In a solar inverter's six-pole DC disconnector, each pole has a turning insulator that carries its moving contacts. Design one half of it. Two of them, one turned over about the x axis, meet at z = 0 on the switch's axis.

- Hold two 0.5 mm contact strips boss to boss, outer faces at z = ±1.2: ring 19, bore 12.2, arms 5.5 wide reaching radius 38.75. Beyond radius 26 the arms spring outward by 0.25.
- Clear two fixed knives, 0.8 thick and 5 wide, centred at radius 36 with tips at 33.5.
- Swing 45 degrees from on to off, and keep the arcs of a 1000 V circuit thin.
- Turn in a chamber 82 x 62.8 x 5.9, with 12.2 holes in its floors. Poles are 7.5 apart.
- Take an 8 mm square rod with 1.4 corner chamfers, and up to 2 N m if one pole sticks.
- 360,000 a year.

This piece must insulate, locate springy strips and squeeze an arc, so I mould it in flame-retardant PBT with 30 % glass.

Each wing has two beds, at plus and minus 22.5 degrees. Turned over, the same moulding still offers a bed to the strips, so one tool makes both halves. A 2 mm peg beside a matching hole aligns them.

The beds are 1.2 deep, which seats the strips. Beyond radius 26 they drop to 1.6, because the arms need 0.25 to spring.

From radius 32.5 outward each face is set back 0.65. The 1.3 slot passes the 0.8 knife with 0.25 on each side and keeps the arc narrow. The contacts part by 2 × 36 × sin 22.5° − 5.25 = 22 mm.

Each hub is 3.75 long, so the hubs of neighbouring poles meet end to end at the 7.5 pitch. The wing corners have 3 mm radii; sharp ones would swing to within about 0.1 of the chamber wall.

CAD program (CadQuery, mm):

```python
"""Rotor half. Two wings about x. The halves meet on z = 0 round the bridge, which lies along either edge; their rims leave the slot for knives and arcs"""

import math
import cadquery as cq


def row(count, pitch, middle=0):
    return [middle + pitch * (k - (count - 1) / 2) for k in range(count)]


def grid(xs, ys=(0,)):
    return [(x, y) for x in xs for y in ys]


def polar(r, degrees):
    return r * math.cos(math.radians(degrees)), r * math.sin(math.radians(degrees))


KNOB_TURN = 45
SWITCH_PLAY = 0.2
DECK = 7.5
HUB = 12
CONTACT_R = 36
KNIFE = (5, 0.8)
BRIDGE_T = 0.5
BRIDGE_ARM = 5.5
BRIDGE_RING = 19
BRIDGE_BOSS = (15, 0.7)
ROTOR_R, ROTOR_T, ROTOR_HUB, ROTOR_EDGE, ROTOR_PEG, ROTOR_PEGS = 40, 2, 26, 4.5, 2, grid((25,), row(2, 6))
ARC_SLOT = 1.3
ARM_FREE = 10
ROD = 8
ROD_CORNER = 1.4


def rod(length, play=0):
    return (
        cq.Workplane("XY")
        .box(ROD + play, ROD + play, length, centered=(True, True, False))
        .edges("|Z")
        .chamfer(ROD_CORNER)
    )


def beds(depth):
    body = cq.Workplane("XY").circle((BRIDGE_RING + 1) / 2).extrude(depth)
    for angle in row(2, KNOB_TURN):
        arm = cq.Workplane("XY").box(
            2 * ROTOR_R + 2, BRIDGE_ARM + SWITCH_PLAY, depth, centered=(True, True, False)
        )
        body = body.union(arm.rotate((0, 0, 0), (0, 0, 1), angle))
    return body


seat, back, knife_tip = BRIDGE_BOSS[1] + BRIDGE_T, ARC_SLOT / 2 + ROTOR_T, CONTACT_R - KNIFE[0] / 2

# half the angle that a wing's rim spans about the axis
rim = KNOB_TURN / 2 + math.degrees(math.asin(ROTOR_EDGE / ROTOR_R))
wings = (
    cq.Workplane("XY")
    .moveTo(-ROTOR_EDGE / math.sin(math.radians(KNOB_TURN / 2)), 0)
    .lineTo(*polar(ROTOR_R, -rim))
    .threePointArc((ROTOR_R, 0), polar(ROTOR_R, rim))
    .close()
    .extrude(back)
    .edges("|Z")
    .edges(">X")
    .fillet(3)
    .mirror("YZ", union=True)
    .union(cq.Workplane("XY").circle(ROTOR_HUB / 2).extrude(back))
)

arc_slot = cq.Workplane("XY").circle(ROTOR_R + 1).circle(knife_tip - 1).extrude(ARC_SLOT / 2)
# room for the arms to spring
spring_room = beds(seat + 2 * SWITCH_PLAY).cut(
    cq.Workplane("XY").circle(CONTACT_R - ARM_FREE).extrude(seat + 2 * SWITCH_PLAY)
)

result = (
    wings
    .cut(arc_slot)
    .cut(beds(seat))
    .cut(spring_room)
    .union(cq.Workplane("XY").circle(HUB / 2).extrude(DECK / 2))
    .union(cq.Workplane("XY").pushPoints(ROTOR_PEGS[:1]).circle(ROTOR_PEG / 2).extrude(-ROTOR_T))
    .cut(cq.Workplane("XY").pushPoints(ROTOR_PEGS[1:]).circle(ROTOR_PEG / 2).extrude(DECK))
    .cut(rod(DECK, SWITCH_PLAY / 2))
)
```
